Two of these tie the base of a desktop 3D printer together and carry the rail on which its print bed slides. Each spans the 320 mm between two side rails, which are 20 high; its top must be level with theirs. Through each rail come two M5 screws at mid-height, 10 either side of the member's centreline, and they reach 11.5 into the gap. The bed's rail is 40 wide and lies across the top at mid-length. Two M4 screws hold it from below, on the centreline, 10 either side of mid-length. On the rear member a control box also hangs from the underside by two M4 screws, 10 in front of the centreline, 25 and 115 from the left end. Bed and print press down with up to 60 N at mid-length. Indoor use; 20,000 a year.

The member is a beam with threads in its ends and a place to hang things below. A 20 × 40 slotted profile in 6063-T6, lying flat, gives all three without welding. It is sawn to 320, and its two cores, 20 apart, are tapped M5 15 deep at each end, which leaves room beyond the 11.5 of screw.

Even with a third of a solid bar's stiffness, 60 N at the middle bends it 60 × 320³ / (48 × 69,000 × 8,900) = 0.07 mm.

The face without slots is turned up, so the bed's rail lies on a plain surface. The slots underneath take nuts for the control box anywhere along the length. Two 4.5 holes run straight through between the cores for the rail's screws. Saw, drilling jig, taps and anodising are all it needs.

The part in build123d (millimetres):

```python
"""Cross member. It stands on its left end, at z = 0; as fitted, its top is the face toward -y and its front the side toward +x."""

import math
from functools import cache
from build123d import *

UP = (0, 0, 1)
DOWN = (0, 0, -1)
FRONT = (0, -1, 0)
ON_BASE = (Align.CENTER, Align.CENTER, Align.MIN)
CLEAR = {3: 3.4, 4: 4.5, 5: 5.5}  # clearance holes
THIN = 1.5
CELL = 20
HALF = CELL / 2
SLOT_V, SLOT_MOUTH, SLOT_WIDE, SLOT_FLOOR = 9.2, 6.2, 11, 5.5
SLOT_LIP, SLOT_DEEP = 1.8, 6.2
CORE_HOLE, CORE_TAP, PROFILE_R = 4.2, 15, 1.5
CELLS = (-HALF, HALF)  # the two cores of a 20 x 40
FRAME_W = 400
CROSS_L = FRAME_W - 4 * CELL


def seat(point, way, x=None):
    """A place whose z axis points along way."""
    return Plane(origin=point, z_dir=way, x_dir=x).location


def outline(*corners, mode=Mode.ADD):
    """Adds a polygon to the sketch; a third number is that corner's radius."""
    face = Face(Wire.make_polygon([corner[:2] for corner in corners]))
    for x, y, radius in (corner for corner in corners if len(corner) == 3):
        face = face.fillet_2d(radius, [min(face.vertices(), key=lambda v: math.hypot(v.X - x, v.Y - y))])
    add(face, mode=mode)


def mirrored(*half):
    """The corners of an outline that is symmetric about the sketch's upright axis."""
    return [*half, *((-x, *rest) for x, *rest in reversed(half))]


def holes(points, diameter):
    with Locations(*points):
        Circle(diameter / 2, mode=Mode.SUBTRACT)


def drill(points, way, diameter, depth):
    with Locations(*(seat(point, way) for point in points)):
        Cylinder(diameter / 2, depth, align=ON_BASE, mode=Mode.SUBTRACT)


@cache
def slot_section(cells):
    """V-slot section, one or two cells wide; the face toward -y has no slots."""
    lip, floor = HALF - SLOT_LIP, HALF - SLOT_DEEP
    chamber = [(SLOT_FLOOR / 2, floor), (SLOT_WIDE / 2, floor + (SLOT_WIDE - SLOT_FLOOR) / 2), (SLOT_WIDE / 2, lip)]
    mouth = [(SLOT_MOUTH / 2, lip), (SLOT_MOUTH / 2, HALF - (SLOT_V - SLOT_MOUTH) / 2), (SLOT_V / 2, HALF)]
    with BuildSketch() as section:
        RectangleRounded(CELL * len(cells), CELL, PROFILE_R)
        with Locations(*(Pos(x, 0) for x in cells), Pos(cells[0], 0) * Rot(0, 0, 90), Pos(cells[-1], 0) * Rot(0, 0, -90)):
            outline(*mirrored(*chamber, *mouth), mode=Mode.SUBTRACT)
        with Locations(*(Pos(x, 0) * Rot(0, 0, 180) for x in cells)):
            outline(*mirrored(*chamber), mode=Mode.SUBTRACT)
        if len(cells) == 2:
            neck = HALF - SLOT_WIDE / 2 - THIN
            waist = [(SLOT_DEEP, SLOT_FLOOR / 2), (neck, SLOT_FLOOR / 2 + SLOT_DEEP - neck), (neck, lip)]
            outline(*mirrored(*((x, -y) for x, y in reversed(waist)), *waist), mode=Mode.SUBTRACT)
        holes([(x, 0) for x in cells], CORE_HOLE)
    return section.sketch


def tapped_ends(*ends):
    for z, way in ends:
        drill([(x, 0, z) for x in CELLS], way, 5, CORE_TAP)


with BuildPart() as member:
    extrude(slot_section(CELLS), amount=CROSS_L)
    tapped_ends((0, UP), (CROSS_L, DOWN))
    drill([(0, HALF, CROSS_L / 2 + c) for c in CELLS], FRONT, CLEAR[4], CELL)

result = member.part
```
